In a generator, a duct on the engine leads hot cooling air past the muffler to the rear cover. The engine shakes; the cover stands still. This seal closes the gap, so that hot air can't return into the case.
- Duct end: a flat rim, 160 × 192 mm outside with 25 mm corners, 11 mm wide and 2.5 mm thick. It has four 3.5 mm holes, 74.2 mm to each side and 65 mm above and below its middle.
- Cover: a flat inner face, parallel to the rim and 17 mm from it, with air holes over its middle 140 × 172 mm.
- Running, the engine moves about half a millimetre to and from the cover, and a few millimetres sideways. A short leak at start and stop does no harm.
- The muffler's can, at up to 350 °C, ends 30 mm in front of the rim; its tailpipe, 28 mm across, runs on through the middle.
- Fitted by hand, without tools; 30,000 a year.

Heat from the muffler rules out common rubbers, so the seal is pressed in silicone.

A flange 2.5 mm thick covers the outer 8 mm of the duct's rim. From it rises a lip 2 mm thick. Counted from the rim, it is 18 mm tall and leans 4 mm inward on its way. The cover stands at 17 mm and presses it back by 1 mm. A tall, thin, leaning lip bends instead of being squeezed, so it passes little shaking on to the cover. Its edge crosses the outermost air holes, where a little hot air may leak.

That 1 mm covers the half millimetre of running movement; at start and stop the lip may lift for a moment, which the brief allows.

Four pegs hold the seal in the rim's holes. Their shanks are 3.5 mm thick and as long as the rim is thick; the barbs behind are 4.7 mm across and taper to 2 mm, to be pushed through by hand. Silicone is soft enough to strip the barbs from the mould.

The model, in OpenSCAD:

```openscad
/* Duct seal. Its tall lip follows the engine, and keeps the hot air from turning back into the case; four barbed pegs hold it in the duct.

Drawn in its place in the generator: the rim's face lies at y = 266, with its middle at x = 0, z = 200. The cover is toward +y, and +z is up. */

$fn = 96;

EPS = 0.01;
THIN = 2.5; // of the flange, and of the duct's rim
BOTH = [1, -1];
EXHAUST = [0, 200];
DUCT = [-80, 80, 104, 296];
DUCT_Y = 266;
DUCT_R = 25;
DUCT_SEAL_W = 8;
DUCT_SEAL_H = 18;
PEGS = [for (s = BOTH, z = [-65, 65]) [s * (DUCT[1] - 5.8), EXHAUST[1] + z]];
PEG_R = 1.75;

// The rounded outline of the duct, h deep from y, moved inward by inset0 at its start and inset1 at its end.
module outline(y, h, inset0 = 0, inset1 = 0) {
    hull()
        for (u = [DUCT[0] + DUCT_R, DUCT[1] - DUCT_R], v = [DUCT[2] + DUCT_R, DUCT[3] - DUCT_R])
            translate([u, y, v])
                rotate([-90, 0, 0])
                    cylinder(h = h, r1 = DUCT_R - inset0, r2 = DUCT_R - inset1);
}

// over lengthens both ends along the same slope.
module seal_lip(t, over = 0) {
    d = over * 4 / DUCT_SEAL_H;
    outline(
        DUCT_Y - over,
        DUCT_SEAL_H + 2 * over,
        DUCT_SEAL_W - 2 + t - d,
        DUCT_SEAL_W + 2 + t + d
    );
}

module peg() {
    rotate([-90, 0, 0])
        rotate_extrude()
            polygon([
                [0, DUCT_Y + EPS],
                [PEG_R, DUCT_Y + EPS],
                [PEG_R, DUCT_Y - THIN],
                [PEG_R + 0.6, DUCT_Y - THIN],
                [1, DUCT_Y - THIN - 5],
                [0, DUCT_Y - THIN - 5]
            ]);
}

module seal() {
    difference() {
        union() {
            outline(DUCT_Y, THIN);
            seal_lip(0);
        }
        seal_lip(2, EPS);
    }
    for (p = PEGS)
        translate([p[0], 0, p[1]])
            peg();
}

seal();
```
